Each planet gear in a small robot gearbox turns on a fixed pin. A bearing is wanted between them.

- Planet: hardened steel, 5.4 mm wide, bore 5.00 mm. The bearing must stay fast in it.
- Pin: unhardened steel, 3.00 mm, held at both ends.
- The pin's two supports are aluminium, with faces 6.0 mm apart. The planet's teeth must not rub on them.
- Load on each pin: 250 N at peak torque, 75 N at rated torque, in both directions.
- Speed on the pin: up to about 1,000 rpm. The joint often creeps or stands still under load.
- The room is greased once and closed by sealed bearings.
- Play adds to the joint's backlash, but the planet must never bind.
- Twelve per robot, which makes 2,400 a year.

Common needle cages for a 3 mm pin are 7 mm long or more and don't fit between the supports, so this is a plain bush. The peak of 250 N on 3 x 5.9 mm is 14 MPa, at no more than 0.16 m/s. Phosphor bronze takes that in grease, also at creeping speed, where a film of lubricant can't form. The unhardened pin doesn't: without a film this bronze wears soft steel, and the play grows. So I ask the pin's designer for a hardened one, ISO 8734, 3 x 14 mm. That is the same diameter and length, and the bush is drawn for it. It shouldn't run on the unhardened pin.

It is turned and reamed from bar. The outside is 5.02 mm, 0.02 mm tight in the planet, with a 0.2 mm bevel at one end to start the press. Pressing closes the bore a little, so I ream it to 3.05 mm. What remains is free running on the pin without much added backlash.

The length does a second job. At 5.9 mm the bush stands 0.25 mm out of each face of the planet and leaves 0.1 mm of end float between the supports. Bronze then runs against the aluminium, the hard teeth stay clear of it, and no separate thrust washers are needed.

CAD program (FreeCAD, mm):

```python
"""Small planet bush. It stands out of both faces of its planet, and takes the end thrust. It needs a hardened pin."""

import FreeCAD as App
import Part
from FreeCAD import Vector

PLANET_BUSH_WALL = 1
END_FLOAT = 0.1
PLANET_PLAY = 0.05                       # of a bush as reamed, on its pin; it closes a little when it is pressed into its planet
GEAR_GRIP = 0.02

length = 44
bearing_w = 4
gear_w = 6
pin_d = 3

front = length - 1
gear_z1 = front - 1 - bearing_w
gear_z0 = gear_z1 - gear_w
planet_bore = pin_d + 2 * PLANET_BUSH_WALL

z0, z1 = gear_z0 + END_FLOAT / 2, gear_z1 - END_FLOAT / 2
outside, bore = (planet_bore + GEAR_GRIP) / 2, (pin_d + PLANET_PLAY) / 2

bush = Part.makeCylinder(outside, z1 - z0, Vector(0, 0, z0))
top_edge = [e for e in bush.Edges if e.CenterOfMass.z > z1 - 0.01]
bush = bush.makeChamfer(0.2, top_edge)
result = bush.cut(Part.makeCylinder(bore, z1 - z0 + 2, Vector(0, 0, z0 - 1)))

Part.show(result)
```
